Two rear columns, one kind for both sides, hold a cleaning robot's top plate 513 mm above its floor plate; both plates have M6 clearance holes on the column's axis. Measured up from the floor plate, and all on the column's centre line, a shelf lip with an M5 nut meets the front face at 269 mm, a brace the outer face at 215 mm, the rear cover the rear face at 75 and 423 mm, a dock panel the same face at 135 and 239 mm, and on the right-hand column an air duct meets the front face at 89 and 117 mm, all with M5 screws. A handle on top can be hauled up with 250 N a side, 118 mm behind the axis, the air is damp, and 6,000 columns are needed a year.

A straight column with many screw points suits sawn bar: 19.05 mm square 6061-T6, 513 mm long, drilled and tapped in a jig and anodised against the damp. Each end has an M6 thread 16 mm deep.

The M5 threads go right through. The brace can therefore come from either side, and the duct and rear covers from front or rear, so one piece serves left and right. The shelf's hole is plain, 5.5 mm, because the nut sits in the shelf's lip and the screw passes through the post.

That hole is also the weakest section. If the post took the whole handle moment, 250 N × 118 mm = 29.5 Nm on (19.05 - 5.5) × 19.05² ÷ 6 = 820 mm³ gives 36 MPa, far below the alloy's yield of about 240 MPa.

The part in OpenSCAD (millimetres):

```openscad
// Rear post.

$fn = 96;
eps = 0.01;

THICK = 4.76;
PAN_Z = 110;
PAN_TOP = PAN_Z + THICK;
POST = 19.05;
POST_L = 513;
BRACE_Z = 330;
SHELF_BOLT_Z = 384;
REAR_FIX_Z = [190, 538];
DOCK_BOLT_Z = [250, 354];
DIFFUSER_BOLT_Z = [204, 232];
CLEAR = 5.5;  // M5, ISO 273, medium

REAR_POST_TAPS = concat(REAR_FIX_Z, DOCK_BOLT_Z, DIFFUSER_BOLT_Z);
PITCH = 1;  // M6

// Tapped blind hole going up from z = 0: its tap drill goes three pitches deeper, with the drill's point.
module tapped_hole(d, pitch, depth) {
    core = (d - pitch) / 2;
    deep = depth + 3 * pitch;
    rotate_extrude()
        polygon([
            [0, -eps], [d / 2, -eps], [d / 2, depth],
            [core, depth], [core, deep], [0, deep + 0.6 * core]
        ]);
}

// Hole through the post along z, centred on the origin.
module cross_hole(d) {
    cylinder(d = d, h = POST + 2 * eps, center = true);
}

difference() {
    translate([-POST / 2, -POST / 2, 0])
        cube([POST, POST, POST_L]);

    // Ends
    tapped_hole(6, PITCH, 16);
    translate([0, 0, POST_L])
        rotate([180, 0, 0])
            tapped_hole(6, PITCH, 16);

    // Shelf bolt
    translate([0, 0, SHELF_BOLT_Z - PAN_TOP])
        rotate([90, 0, 0])
            cross_hole(CLEAR);

    // Brace
    translate([0, 0, BRACE_Z - PAN_TOP])
        rotate([0, 90, 0])
            cross_hole(5);

    // Shell, dock and diffuser
    for (z = REAR_POST_TAPS)
        translate([0, 0, z - PAN_TOP])
            rotate([90, 0, 0])
                cross_hole(5);
}
```
